Two mains leads, each 5 mm thick, rise to a switch right in front of a running gear train. If one comes loose it must not reach the teeth. This part stands between them.

x counts outward from the frame's outer face, y back from the machine's nose, z up from its stand.
- The leads rise at y = 246, x = 14 to 32, up to z = 225.
- Before that they run forward under the gears, at z = 122, and pass below this part.
- The switch's neck reaches back to y = 252, at z = 225 to 247.
- The gears lie behind, at x = 31 to 39. The nearest teeth come forward to y = 264.5, and the lowest reach down to z = 176.
- The frame has two M4 threads at y = 248, z = 205 and 250.
- A screw head, 7.6 mm across and 2.2 mm high, stands on the frame's outer face at y = 253, z = 184.5. The foot must stay above it.
- A plastic shell closes the space at x = 56, and in front at y = 239.

The only load is a lead or a fitter's hand leaning on it. The part must be earthed through the frame. The space is dry but may be humid. 500 a year.

There are 16 mm between the lead's rear side and the teeth, so a thin upright sheet fits. I use 1.5 mm stainless 304, laser cut with one bend. Being metal, it is earthed through its screws.

The wall stands at y = 258 to 259.5: 9.5 mm behind the leads and 5 mm in front of the nearest teeth. It runs from z = 135 to 262, past the lowest teeth and the top of the leads.

The gaps at its sides matter as much. It starts 3 mm from the frame and ends 4 mm from the shell, and a 5 mm lead passes through neither.

A foot, 68 mm high, bends forward onto the frame and takes both screws. So the screws are on the leads' side, and a fitter reaches them without going near the gears. Its tip at y = 241.5 clears the shell. The wall's lower and outer corners are rounded to 3 mm, to spare the insulation.

The part in FreeCAD (millimetres):

```python
"""Lead guard. A wall between the gears and the mains leads that rise to the switch.

Here x counts from the middle of the machine, so the frame's outer face is at x = 127; y and z are as in the brief.
"""

import math
import FreeCAD as App
import Part
from FreeCAD import Vector


def polar(centre, distance, angle):
    return centre + Vector(math.cos(math.radians(angle)), math.sin(math.radians(angle)), 0) * distance


BAY = 124
RIGHT_W = 62
FRAME_T = 3
PANEL_T = 1.5
WALL = BAY + FRAME_T
LEAD_GUARD_Y, LEAD_GUARD_SCREWS = 258, [(248, 205), (248, 250)]


def flange(centre, height, t, radius, leg):
    """Bends a flange from the sheet's -x edge toward -y; centre is the bend's, at the flange's low end."""
    inner, outer = ([polar(centre, r, angle) for angle in (90, 135, 180)] for r in (radius, radius + t))
    reach = Vector(0, -leg, 0)
    edges = [
        Part.Arc(*inner).toShape(),
        Part.LineSegment(inner[2], inner[2] + reach).toShape(),
        Part.LineSegment(inner[2] + reach, outer[2] + reach).toShape(),
        Part.LineSegment(outer[2] + reach, outer[2]).toShape(),
        Part.Arc(*reversed(outer)).toShape(),
        Part.LineSegment(outer[0], inner[0]).toShape(),
    ]
    return Part.Face(Part.Wire(edges)).extrude(Vector(0, 0, height))


x, y, top = WALL + 2 * PANEL_T, LEAD_GUARD_Y, 262

# The sheet is rounded at every corner but the one at the top of the bend
guard = Part.makeBox(BAY + RIGHT_W - 7 - x, PANEL_T, top - 135, Vector(x, y, 135))
corners = [
    e for e in guard.Edges
    if abs(e.Length - PANEL_T) < 1e-6
    and not (abs(e.CenterOfMass.x - x) < 1e-6 and abs(e.CenterOfMass.z - top) < 1e-6)
]
guard = guard.makeFillet(3, corners)

guard = guard.fuse(flange(Vector(x, y - PANEL_T, 194), top - 194, PANEL_T, PANEL_T, 15)).removeSplitter()

for hole_y, hole_z in LEAD_GUARD_SCREWS:
    guard = guard.cut(Part.makeCylinder(4.5 / 2, PANEL_T + 2, Vector(WALL - 1, hole_y, hole_z), Vector(1, 0, 0)))

result = guard
Part.show(result)
```
